Design the piston of a small double-acting gripper cylinder. Heights are from the cylinder floor, with the piston down.

- Bore: 32 mm, smooth up to 19, with a 2.5 mm radius at the floor. The ceiling is at 20.
- Stroke: 5.75 mm. Down, the piston stops on the floor. Up, a rubber washer (22.5 mm outside, 16 mm inside, 1.5 mm thick) meets the ceiling.
- Air: one 2.5 mm hole through the wall at height 5, one in the ceiling at radius 13.
- Rod: 15.92 mm, with a stem below it of 11.96 mm, 5.2 mm long, carrying its own seal. The stem's end sits at 7.7, held by an M5 bolt from below with a head 8.5 mm across and 5 mm high.
- Magnet: split ring, rubber-bonded so that it can be sprung open, 30 × 22 × 2.5 mm, centred at 2.55.
- Pressure: up to 0.6 MPa, which gives 483 N up and 362 N down.
- Quantity: 1,200 a year.

The rod is guided elsewhere, so the piston need not touch the bore. It is 31.7 mm across, 0.15 mm clear a side, and only its O-ring runs on the wall. It is turned from 6061-T6, which keeps the moving mass low, and anodised.

The wide rim starts 7 mm up. The lower air hole ends at 6.25, so it stays open with the piston down. Below the rim, a 26 mm hub has a groove into which the split magnet springs.

A 16 mm boss, 0.4 mm high, lands on the floor well inside the corner radius. At the top, a recess 1 mm deep and 22 mm across grips the washer and leaves it 0.5 mm proud. The washer's face is then at 14.25, which gives the 5.75 mm stroke.

The socket centres the stem, and the bolt clamps it through a 2.3 mm web. Its head sits 0.4 mm inside the foot, so it never strikes the floor.

The model, in OpenSCAD:

```openscad
// Piston.

$fn = 96;

eda = 0.4;  // broken edge
lead_in = 0.8;  // length of a lead-in that a seal passes
lead_in_rise = lead_in * tan(30);
mouth = 0.3;  // chamfer at the mouth of the washer's recess
bore_d = 32;
piston_d = bore_d - 0.3;
piston_h = 13.75;
rim_z = 7;  // the rim stays above the lower air hole
boss_d = 16;
boss_h = 0.4;  // lands on the cylinder's floor
hub_d = 26;
magnet_bore = 22;
magnet_w = 2.5;
magnet_z = 1.3;  // height of the magnet's underside
magnet_groove_w = magnet_w + 0.2;  // with 0.1 to spare above and below
piston_seal_root = 28.4;  // the O-ring groove's root diameter
piston_seal_width = 2.5;  // and its width
piston_seal_z = 11.35;
bumper_d = 22.5;
bumper_sunk = 1;
bumper_grip = 0.5;
bumper_seat_d = bumper_d - bumper_grip;
bumper_seat_z = piston_h - bumper_sunk;
socket_d = 12;
socket_z = 7.7;
bolt_hole = 5.5;
bolt_seat_d = 9.5;
bolt_seat_z = 5.4;

// A turned piece; points are [diameter, height].
module turned(points) {
    rotate_extrude()
        polygon([for (p = points) [p[0] / 2, p[1]]]);
}

// A square groove's corners in a half section, going up.
function groove(rim, root, middle, width) = [
    [rim, middle - width / 2], [root, middle - width / 2],
    [root, middle + width / 2], [rim, middle + width / 2]
];

turned(concat(
    [
        [bolt_seat_d, 0], [boss_d, 0], [boss_d + 2 * boss_h, boss_h],
        [hub_d - 2 * eda, boss_h], [hub_d, boss_h + eda]
    ],
    groove(hub_d, magnet_bore, magnet_z + magnet_w / 2, magnet_groove_w),
    [[hub_d, rim_z], [piston_d - 2 * eda, rim_z], [piston_d, rim_z + eda]],
    groove(piston_d, piston_seal_root, piston_seal_z, piston_seal_width),
    [
        [piston_d, piston_h - eda], [piston_d - 2 * eda, piston_h],
        [bumper_seat_d + 2 * mouth, piston_h], [bumper_seat_d, piston_h - mouth],
        [bumper_seat_d, bumper_seat_z],
        [socket_d + 2 * lead_in_rise, bumper_seat_z],
        [socket_d, bumper_seat_z - lead_in], [socket_d, socket_z],
        [bolt_hole, socket_z], [bolt_hole, bolt_seat_z], [bolt_seat_d, bolt_seat_z]
    ]
));
```
